- Drives and carries one rear wheel of an indoor robot, overhung from its bearing housing. Each robot has two; 80 a year.
- Datum: the outer face of the outer bearing; outward is positive.
- Bearings: two 6003 (17 mm bore, 10 mm wide), from 0 to −10 and −32 to −42 mm, with a loose spacer between them.
- Belt pulley: 15 mm bore, from 2 to 33 mm. A loose spacer follows to 51 mm, then the wheel's hub, also 15 mm bore, to 69 mm. Pulley and hub have keyways for 5 × 5 × 16 mm keys.
- Wheel load: 180 N at 55 mm, tripled for door sills. Belt pull: up to 700 N at 13.5 mm, in nearly the same direction.
- Torque: 15 N m at peak, 25 N m when the brake holds.
- The wheel must come off without disturbing the bearings.

Everything is stacked along one axis, so I turn the shaft from C45 with a single fixed collar and let end screws clamp the rest.

1. The collar is 22 mm across and 2 mm thick. The bearings draw up against one side of it, pulley and wheel against the other. Each end has its own M6 thread, so the wheel comes off while the bearings stay clamped.
2. Both ends stop 0.5 mm short of the parts they carry, so that the washers press on bearing and hub and not on the shaft.
3. The worst section is the 15 mm diameter beside the collar: (540 × 53 + 700 × 11.5) / 331 = 111 MPa, before allowing for the sharp corner. That suits C45.
4. Two keyways, 3 mm deep, lie in line and are milled in one setting. At 25 N m a key presses on its seat with 3.3 kN, or about 100 MPa over the 11 mm of straight side.
5. Blackening protects it indoors.

The model, in CadQuery:

```python
"""Wheel shaft."""

import cadquery as cq

PITCH = {3: 0.5, 4: 0.7, 5: 0.8, 6: 1, 8: 1.25, 10: 1.5, 16: 1.5}
TUBE = 20
RAIL_Y = 30
FRAME_HALF = RAIL_Y + TUBE / 2
HEAVY = 6  # thickness of the plate that carries the bearing housing
CASSETTE_GAP = 3
CASSETTE_HALF = FRAME_HALF + CASSETTE_GAP
TRACK = 224
WEB_OUT = 14
B6003 = (17, 35, 10, 22.8)
CARTRIDGE = dict(length=42, flange_t=8)
CARTRIDGE_W = CASSETTE_HALF + HEAVY + CARTRIDGE["flange_t"]  # its outer face
SHAFT_D, COLLAR_D, COLLAR_T, KEY, KEY_L, KEY_SEAT = 15, 22, 2, 5, 16, 3  # ISO 773 key
PULLEY_W = CARTRIDGE_W + COLLAR_T
PULLEY_L = 31
SHAFT_START, SHAFT_END = CARTRIDGE_W - CARTRIDGE["length"] + 0.5, TRACK / 2 + WEB_OUT - 0.5
KEY_WS = (PULLEY_W + PULLEY_L / 2, SHAFT_END - KEY_L / 2 - 1)
END_THREAD = 12


def tapped(body, face, d, depth):
    """Blind threads, drilled two pitches deeper."""
    body = body.faces(face).workplane().hole(d, depth)
    return body.faces(face).workplane().hole(d - PITCH[d], depth + 2 * PITCH[d])


# z is the distance from the middle of the robot
seat, r, collar, c = B6003[0] / 2, SHAFT_D / 2 - 0.01, COLLAR_D / 2, 0.5
shaft = (
    cq.Workplane("XZ")
    .polyline([(0, SHAFT_START), (seat - c, SHAFT_START), (seat, SHAFT_START + c), (seat, CARTRIDGE_W), (collar, CARTRIDGE_W), (collar, PULLEY_W),
               (r, PULLEY_W), (r, SHAFT_END - c), (r - c, SHAFT_END), (0, SHAFT_END)])
    .close()
    .revolve(360, (0, 0, 0), (0, 1, 0))
)
keyways = (
    cq.Workplane("YZ")
    .workplane(offset=SHAFT_D / 2 - KEY_SEAT)
    .pushPoints([(0, w) for w in KEY_WS])
    .slot2D(KEY_L, KEY, 90)
    .extrude(KEY)
)
shaft = shaft.cut(keyways)
shaft = tapped(shaft, ">Z", 6, END_THREAD)
shaft = tapped(shaft, "<Z", 6, END_THREAD)

result = shaft
```
